A survey drone's camera needs a seat that holds it square, damps vibration and lets the operator lift it out. Taking the lens axis as datum, in mm, the body is 110 across the drone, 63 along it and 36 high, with corners of radius 4 and a lens 60 in diameter pointing down. The seat stands on a plywood floor that has a 68 hole round that axis and an opening 14 wide and 56 long centred 46 to each side. Side plates stand 60 to each side, and there is free room from 53 ahead to 53 behind. Two straps 15 wide, 44 to each side, run fore and aft over the camera. The card and ports are in the middle of the long sides. A payload of 1.2 kg at this place presses down with 65 N in a hard landing. Build rate: 100 a year.

Dense foam grips the camera without play and damps vibration, and a block of it can be pocketed on a router from one side, with no mould.

The block is 118 x 79 x 30, which leaves 1 mm to each side plate. The pocket has the camera's own 110 x 63 outline and its corner radius of 4, so the foam holds it snugly. It is 26 deep, so 10 mm of the body stands out to be gripped. The walls are 4 thick at the ends and 8 on the long sides, where the straps pull down.

A notch 40 wide through each long wall bares card and ports and takes a finger; it stays clear of the straps. The floor is 4 thick with a 60 hole for the lens. Some 1,800 mm² of it under the camera is backed by plywood; 65 N puts 0.04 MPa on that, little for dense foam.

CAD program (CadQuery, mm):

```python
"""Cradle. A notch in each long wall bares the camera's card and ports, and takes a finger."""

import cadquery as cq

CAMERA = (110, 63, 36)
LENS_D = 62
CRADLE = (118, 79, 30)
CRADLE_FLOOR = 4
CRADLE_R = 4
FINGER_NOTCH = 40

floor = cq.Workplane("XY", origin=(0, 0, CRADLE_FLOOR))
pocket = floor.rect(CAMERA[0], CAMERA[1]).extrude(CRADLE[2]).edges("|Z").fillet(CRADLE_R)
notch = floor.rect(FINGER_NOTCH, CRADLE[1]).extrude(CRADLE[2])

cradle = (
    cq.Workplane("XY")
    .box(*CRADLE, centered=(True, True, False))
    .cut(pocket)
    .cut(notch)
    .faces("<Z")
    .workplane(origin=(0, 0, 0))
    .hole(LENS_D - 2)
)

result = cradle
```
